Our seated monkey needs legs: 80 a year, two to a figure, and one shape should serve both sides.

Each leg fills the gap between the underside of a flat hip board and the flat top of a shoe, 99 mm lower. Take the hip end's centre as datum. The ankle's centre is 26 mm forward of it, and the knee should look bent, as on someone perched on a high rail with his feet on the seat.

A silk trouser leg, 1 mm thick, is pasted over the outside. A ring of braid with an opening of 20 mm then closes round the dressed ankle. The figure weighs about 0.3 kg and the legs help to prop the hip board, so allow 1.5 N on each. Indoors, dry. The whole product is over its weight target, so spare every gram.

The leg is a freely curved body that is hidden by cloth and hardly loaded. At 80 a year it isn't worth a mould, so I print it in resin.

It is hollow, with a 1.2 mm wall, since 1.5 N asks for almost nothing. Both ends are flat and closed by 2 mm walls, which give glue a proper face on hip board and shoe. A 6 mm hole in each end lets liquid resin drain out.

The shape runs from a thigh of about 30 × 26 mm to an ankle just under 18 mm, with the knee well forward. The whole skin lies 1.1 mm inside the trouser's outer surface: 1 mm for the cloth and 0.1 mm for paste. Dressed, the ankle fits the braid's 20 mm opening.

Left and right legs differ only in where they stand and which way they are turned on assembly, so the same print does for both.

CAD program (build123d, mm):

```python
"""Leg. x runs forward and z up: the hip end lies at z = 244 with its centre at x = 1, the ankle end at z = 145 with its centre at x = 27."""

import math
from functools import cache
from build123d import *

def polar(r, degrees, about=(0, 0)):
    return (about[0] + r * math.cos(math.radians(degrees)), about[1] + r * math.sin(math.radians(degrees)))


BACK_Z = 244
CLOTH_T, SHELL_T, PASTE = 1, 1.2, 0.1
HIP_Z = BACK_Z
ANKLE_Z = 145
ANKLE_REACH = 27
LEG = dict(full=2, folds=(0.25, 2, 5), rows=(
    (27, 140, 10, 10, 10, 0), (27, 150, 10, 10, 10, 0), (25, 168, 11, 10.5, 10.5, 0), (23, 186, 12, 11, 11, 0), (22, 201, 12.5, 12, 12, 0),
    (15, 218, 15, 13, 13, 0), (5, 236, 16, 14, 14, 0), (-2, 250, 16, 14, 14, 0)))


def block(x0, x1, y0, y1, z0, z1):
    return Solid.make_box(x1 - x0, y1 - y0, z1 - z0, Plane((x0, y0, z0)))


def rod(d, start, way, length):
    return Solid.make_cylinder(d / 2, length, Plane(start, z_dir=way))


def between_rows(rows, count):
    """Rows at even steps on a smooth curve through the given ones."""
    steps = [math.dist(a[:4], b[:4]) for a, b in zip(rows, rows[1:])]
    rates = [[(v - u) / h for u, v in zip(a, b)] for a, b, h in zip(rows, rows[1:], steps)]
    slopes = [rates[0], *([2 * p * q / (p + q) if p * q > 0 else 0 for p, q in zip(a, b)] for a, b in zip(rates, rates[1:])), rates[-1]]
    for i in range(count):
        s, k = i * sum(steps) / (count - 1), 0
        while k < len(steps) - 1 and s > steps[k]:
            s, k = s - steps[k], k + 1
        t, h = s / steps[k], steps[k]
        yield [(1 + 2 * t) * (1 - t) ** 2 * a + t * (1 - t) ** 2 * h * p + t * t * (3 - 2 * t) * b + t * t * (t - 1) * h * q
               for a, b, p, q in zip(rows[k], rows[k + 1], slopes[k], slopes[k + 1])]


@cache
def hull(inset=0, *, rows, full=2, folds=(0, 0, 0), features=(), shut=False, grid=(22, 32)):
    """A smooth body lofted through rows, or the body that lies inset under its skin. full: 2 is an ellipse, more is squarer;
    folds: their depth, their number across and their slant; features stand out of its front; shut: its last end has a wall."""
    (count, around), (depth, number, slant) = grid, folds
    rows = list(between_rows(rows, count))
    unit = [polar(1, 118 + 360 * k / around) for k in range(around)]
    unit = [(c / (size := (abs(c) ** full + abs(s) ** full) ** (1 / full)), s / size) for c, s in unit]
    ways = [Vector(polar(1, row[5])[0], 0, polar(1, row[5])[1]) for row in rows]
    rings = [[Vector(x, s * (back if s > 0 else front), z) + way * half * c for c, s in unit] for (x, z, half, front, back, _), way in zip(rows, ways)]
    sections = []
    for i, (ring, way) in enumerate(zip(rings, ways)):
        t, normal, least, points = i / (count - 1), way.cross(Vector(0, 1, 0)), min(rows[i][2:5]), []
        for k, (p, (c, s)) in enumerate(zip(ring, unit)):
            out = (ring[(k + 1) % around] - ring[k - 1]).cross(normal).normalized()
            along = rings[min(i + 1, count - 1)][k] - rings[max(i - 1, 0)][k]
            steep = min(math.hypot(1, along.dot(out) / along.dot(normal)), 2.4)
            wave = depth * min(1, least / 12) ** 2 * math.sin(math.pi * (number * c + 2 * slant * t) + 1.5 * math.sin(7 * t + 2 * c))
            relief = sum(h * math.exp(-((abs(p.X) - u) / w) ** 2 - ((p.Z - v) / tall) ** 2) for u, v, w, tall, h in features)
            p += Vector(0, s * abs(s) * wave + min(s, 0) * relief, 0) - out * min(inset * steep, 0.6 * least)
            points.append(p - normal * math.copysign(inset, along.dot(normal)) if shut and i == count - 1 else p)
        half = around // 2
        sections.append(Wire([Edge.make_spline(part, parameters=list(range(half + 1))) for part in (points[:half + 1], points[half:] + points[:1])]))
    return Solid.make_loft(sections)


with BuildPart() as leg:
    add(hull(CLOTH_T + PASTE, **LEG))
    add(block(-50, 50, -50, 50, ANKLE_Z, HIP_Z), mode=Mode.INTERSECT)
    add(hull(CLOTH_T + PASTE + SHELL_T, **LEG).intersect(block(-50, 50, -50, 50, ANKLE_Z + 2, HIP_Z - 2)), mode=Mode.SUBTRACT)
    add([rod(6, (x, 0, z - 3), (0, 0, 1), 6) for x, z in ((ANKLE_REACH, ANKLE_Z), (0, HIP_Z))], mode=Mode.SUBTRACT)

result = leg.part
```
